One side of a robot's forked forearm has an open bay with a toothed belt in it. This cover keeps coolant and chips out and fingers off the belt.

Heights are from the fork's machined face, lengths from the wrist axis. The fork is 118 mm wide. Its front end is a half circle about the wrist axis and its back end is square, at −290. The bay leaves a land 12 mm wide, 10.5 mm round the front end and 6 mm at the back end, with eight M4 threads at −250, −166, −82 and 0, each 53 mm to either side of the centre line. At 53.5 on the centre line a 6 mm hole goes through the land into the open gap of the fork; it takes the pin that sets the wrist's zero, with the cover off. A rubber gasket, 1 mm thick when squeezed, lies between. Two pulleys, 43 mm across, turn at 0 and −247.5, and they stand 10 mm above the face. The forearm will be bumped against fixtures now and then. 500 a year.

Bumps would dent a thin sheet lid into the belt, so the cover is cast in A356: sand-cast over a core, then faced, spot-faced and drilled.

Its rim follows the fork's outline, 349 × 118 mm, and seals on the full land. It also closes the pin hole, where only 2 mm of land is left toward the bay. Inside the rim a hood rises over the pulleys. Its inner roof lies 12.5 mm above the fork's face, which leaves 2.5 mm over the pulleys. With 4 mm of metal the outside ends at 16.5 mm.

The hood is set in by about 12 mm, so the screws stand on the low rim outside it. Each has an 8 mm spot face for a button head, over 3.5 mm of metal. The hood's sides slope by 5°, which draws easily from the sand, and its rounded edges slide off whatever they hit.

CAD program (build123d, mm):

```python
"""Side cover."""

import math
from functools import cache
from typing import NamedTuple
from build123d import *

def grid(us, vs):
    return tuple((u, v) for u in us for v in vs)


CENTRE = ((0, 0),)
LEAD_IN = 0.5
PITCH = {3: 0.5, 4: 0.7, 5: 0.8, 6: 1, 8: 1.25, 10: 1.5, 12: 1.75, 16: 1.5}      # M16 is the fine thread of panel sockets
CLEAR = {3: 3.4, 4: 4.5, 5: 5.5, 6: 6.6, 8: 9, 10: 11, 12: 13.5}
FORK_BACK = -290
FORK_HALF = 90
FORK_R = 59
COVER_SCREWS = grid((-250, -166, -82, 0), (-53, 53))
GASKET_T = 1
COVER_RIM, COVER_TOP, COVER_R, COVER_WALL = 95, 106.5, 47, 4


def plane(side, level=0.0):
    """The sketch plane at that coordinate, square to the axis of side. Its axes are (x, y), (x, z) or (y, z)."""
    return {"Z": Plane.XY.offset(level), "Y": Plane.XZ.offset(-level), "X": Plane.YZ.offset(level)}[side[1]]


def way(side):
    return Vector(*[float(side[0] + "1") * (axis == side[1]) for axis in "XYZ"])


def spot(side, level, point):
    return plane(side, level).from_local_coords(tuple(point))


def outline(points, side="+Z", level=0.0):
    """A closed sketch through corners (u, v) or (u, v, radius)."""
    corners = []
    for before, here, after in zip(points[-1:] + points[:-1], points, points[1:] + points[:1]):
        p = Vector(*here[:2])
        a, b = (Vector(*before[:2]) - p).normalized(), (Vector(*after[:2]) - p).normalized()
        radius, half = here[2] if len(here) > 2 else 0, math.radians(a.get_angle(b)) / 2
        run = radius / math.tan(half)
        corners.append((p + a * run, p + (a + b).normalized() * (radius / math.sin(half) - radius), p + b * run) if radius else (p, p, p))
    edges = []
    for (start, middle, end), following in zip(corners, corners[1:] + corners[:1]):
        if (end - start).length > 1e-6:
            edges.append(Edge.make_three_point_arc(start, middle, end))
        if (following[0] - end).length > 1e-6:
            edges.append(Edge.make_line(end, following[0]))
    return plane(side, level) * Face(Wire(edges))


def box(u0, u1, v0, v1, radius=0):
    return [(u0, v0, radius), (u1, v0, radius), (u1, v1, radius), (u0, v1, radius)]


def oblong(width, height, radius=0, at=(0, 0)):
    return box(at[0] - width / 2, at[0] + width / 2, at[1] - height / 2, at[1] + height / 2, radius)


def prism(points, side, start, end, draft=0.0):
    """An outline extruded from one coordinate to another; it narrows by draft on its way."""
    face, run = outline(points, side, start), way("+" + side[1]) * (end - start)
    if not draft:
        return Solid.extrude(face, run)
    return Solid.extrude_taper(face if face.normal_at().dot(run) > 0 else -face, run, draft)


def spun(points, side="+Z", at=(0, 0)):
    """A section of (radius, coordinate) corners revolved about that axis."""
    solid = Solid.revolve(outline(points, "+Y"), 360, Axis.Z)
    return Plane(spot(side, 0, at), x_dir=(0, 1, 0) if side[1] == "X" else (1, 0, 0), z_dir=way("+" + side[1])) * solid


class Cut(NamedTuple):
    """A machined feature, entered from side at level. kind: face and slot (size: width, height, radius),
    seat, fit (a finished seat with a lead-in), lead-in, drill, ream, tap, sink (size: diameter). turn: degrees about z, for a hole that lies aslant; point: the drill's angle."""
    name: str
    kind: str
    side: str
    level: float
    depth: float
    size: object
    points: tuple = CENTRE
    turn: float = 0
    point: float = 140

    def tools(self):
        if self.kind in ("face", "slot"):
            floor = self.level - self.depth * sum(way(self.side))
            return [prism(oblong(*self.size, at=p), self.side, self.level, floor) for p in self.points]
        r, deep = self.size / 2, -self.depth
        tip = 1 / math.tan(math.radians(self.point / 2))
        if self.kind == "tap":
            core, drilled = r - PITCH[self.size] / 2, deep - 3 * PITCH[self.size]
            line = [(r, 0), (r, deep), (core, deep), (core, drilled), (0, drilled - core * tip)]
        elif self.kind == "ream":
            line = [(r, 0), (r, deep), (r - 0.1, deep), (r - 0.1, deep - 1), (0, deep - 1 - (r - 0.1) * tip)]
        else:
            line = {"seat": [(r, 0), (r, deep), (0, deep)], "drill": [(r, 0), (r, deep), (0, deep - r * tip)], "sink": [(r, 0), (0, -r)],
                    "fit": [(r + LEAD_IN, 0), (r, -LEAD_IN), (r, deep), (0, deep)], "lead-in": [(r + LEAD_IN, 0), (r - LEAD_IN, -2 * LEAD_IN), (0, -2 * LEAD_IN)]}[self.kind]
        tool = spun([(0, 0)] + line)
        return [place * tool for place in self.places()]

    def places(self):
        return [Rot(0, 0, self.turn) * Plane(spot(self.side, self.level, p), z_dir=way(self.side)).location for p in self.points]


def machine(cuts):
    """Takes the machined features out of the piece that is being built."""
    add([tool for cut in cuts for tool in cut.tools()], mode=Mode.SUBTRACT)


def soften(edges_of, radius, solid):
    """The solid with the chosen edges rounded."""
    return solid.fillet(radius, edges_of(solid.edges()))


def rim(axis, end):
    """Chooses the edges at the low (0) or high (-1) end of an axis."""
    return lambda edges: edges.group_by(axis)[end]


def fork_side(inset, corner=8):
    """The fork seen from the side: square at the back, round about the wrist axis."""
    r = FORK_R - inset
    return [(FORK_BACK + inset, -r, corner), (r, -r, r), (r, r, r), (FORK_BACK + inset, r, corner)]


@cache
def side_cover_skin():
    """Built on the cover's own axis: z outward from the wrist centre."""
    under, inset = FORK_HALF + GASKET_T - 1.5, FORK_R - COVER_R
    with BuildPart() as skin:
        add(soften(rim(Axis.Z, -1), 1.5, prism(fork_side(0), "+Z", under, COVER_RIM + 0.6, 3)))
        add(soften(rim(Axis.Z, -1), 6, prism(fork_side(inset - 0.5, 22), "+Z", COVER_RIM - 1, COVER_TOP, 5)))
    return skin.part


def side_cover_room():
    """The room for the belt."""
    return soften(rim(Axis.Z, -1), 3, prism(fork_side(FORK_R - COVER_R + COVER_WALL - 1, 18), "+Z", FORK_HALF + GASKET_T - 1.5, COVER_TOP - COVER_WALL, 5))


def side_cover_cuts(points):
    return [Cut("Joint face", "face", "-Z", FORK_HALF + GASKET_T - 2, 2, (360, 124), ((-116, 0),)),
            Cut("Screw seats", "seat", "+Z", COVER_RIM + 1, 1.5, 8, points),
            Cut("Screw holes", "drill", "+Z", COVER_RIM - 0.5, 5, CLEAR[4], points)]


points = COVER_SCREWS

with BuildPart() as cover:
    add(side_cover_skin())
    add(side_cover_room(), mode=Mode.SUBTRACT)
    machine(side_cover_cuts(points))

result = cover.part
```
